Vibrating screw feeders must be lined up with a pick-up nozzle that cannot move in y. This bracket holds one side of a feeder.

Datum: the feeder's pick-up end x = 0, its side face y = 0, its underside z = 0; y points away from the feeder.

- The feeder is 192 mm long and weighs 2.6 kg, shared by two brackets. Its side has M4 threads at x = 42 and 172, z = 17.
- Fixed M4 screws stand below at x = 12 and 40, y = 12.5.
- One of the two feeders also has a shelf below, with M4 screws at x = 171 and 183. The shelf's own slots let these move in y. The other feeder has nothing under it and hangs on its two brackets.
- The feeder must slide 2 mm either way in y, then be clamped.
- 600 a year.

One bend gives a face for the feeder's side and a foot for the screws below. I cut it by laser from 2 mm 5052, which bends without cracking, and make it as long as the feeder so that it reaches every screw.

The adjustment is in the foot. At x = 12 and 40 the slots are 8.5 mm long across the feeder; an M4 clearance of 4.5 mm leaves 2 mm either way. At the outer end one slot, 20 mm long, runs lengthwise and takes both shelf screws, since the shelf supplies the sideways movement there.

The upright is 30 mm high with two vertical slots of 15 mm. They let one feeder settle on its shelf before its side screws are tightened. The other is set to height in them and hangs on the clamped screws. The foot is 20 mm wide, which leaves room for the screw heads beside the bend.

The model, in FreeCAD:

```python
"""Left-hand angle."""

import math
import FreeCAD as App
import Part
from FreeCAD import Vector

FEEDER = (192, 124, 143)
ANGLE = (20, 30, 2)
ANGLE_SLOT_X = (42, 172)
ANGLE_SLOT_Z = 17
ANGLE_SLOT_L = 15
ANGLE_SCREW_X = (12, 40)
ANGLE_SCREW_Y = 12.5
FEEDER_SLIDE, FOOT_SLOT = 2, (177, 20)  # each feeder slides so far either way, to bring its screw under the nozzle; the slot at the foot's outer end
X, Y, Z = Vector(1, 0, 0), Vector(0, 1, 0), Vector(0, 0, 1)
CLEARANCE = {3: 3.4, 4: 4.5, 5: 5.5, 6: 6.6}


def slot(length, width, place, along, through):
    """A slot's cutter, centred on place; length is overall."""
    p = place - through * 0.5
    a = along * ((length - width) / 2)
    b = through.cross(along).normalize() * (width / 2)
    tip = along * (length / 2)
    edges = [
        Part.LineSegment(p - a - b, p + a - b).toShape(),
        Part.Arc(p + a - b, p + tip, p + a + b).toShape(),
        Part.LineSegment(p + a + b, p - a + b).toShape(),
        Part.Arc(p - a + b, p - tip, p - a - b).toShape(),
    ]
    return Part.Face(Part.Wire(edges)).extrude(through)


def foot_slots(s):
    cutters = [
        slot(CLEARANCE[4] + 2 * FEEDER_SLIDE, CLEARANCE[4], Vector(x, s * ANGLE_SCREW_Y, 0), Y, Z * (4 * t))
        for x in ANGLE_SCREW_X
    ]
    cutters.append(slot(FOOT_SLOT[1], CLEARANCE[4], Vector(FOOT_SLOT[0], s * ANGLE_SCREW_Y, 0), X, Z * (4 * t)))
    return cutters


s = 1

foot, height, t = ANGLE

# the bend: both arcs share the centre (2t, 2t)
outer = 2 * t - 2 * t * math.sqrt(0.5)
inner = 2 * t - t * math.sqrt(0.5)
profile = Part.Wire([
    Part.Arc(Vector(0, 0, 2 * t), Vector(0, s * outer, outer), Vector(0, s * 2 * t, 0)).toShape(),
    Part.LineSegment(Vector(0, s * 2 * t, 0), Vector(0, s * foot, 0)).toShape(),
    Part.LineSegment(Vector(0, s * foot, 0), Vector(0, s * foot, t)).toShape(),
    Part.LineSegment(Vector(0, s * foot, t), Vector(0, s * 2 * t, t)).toShape(),
    Part.Arc(Vector(0, s * 2 * t, t), Vector(0, s * inner, inner), Vector(0, s * t, 2 * t)).toShape(),
    Part.LineSegment(Vector(0, s * t, 2 * t), Vector(0, s * t, height)).toShape(),
    Part.LineSegment(Vector(0, s * t, height), Vector(0, 0, height)).toShape(),
    Part.LineSegment(Vector(0, 0, height), Vector(0, 0, 2 * t)).toShape(),
])
angle = Part.Face(profile).extrude(X * FEEDER[0])

wall_slots = [slot(ANGLE_SLOT_L, CLEARANCE[4], Vector(x, 0, ANGLE_SLOT_Z), Z, Y * (4 * t)) for x in ANGLE_SLOT_X]
for cutter in wall_slots + foot_slots(s):
    angle = angle.cut(cutter)

result = angle
Part.show(result)
```
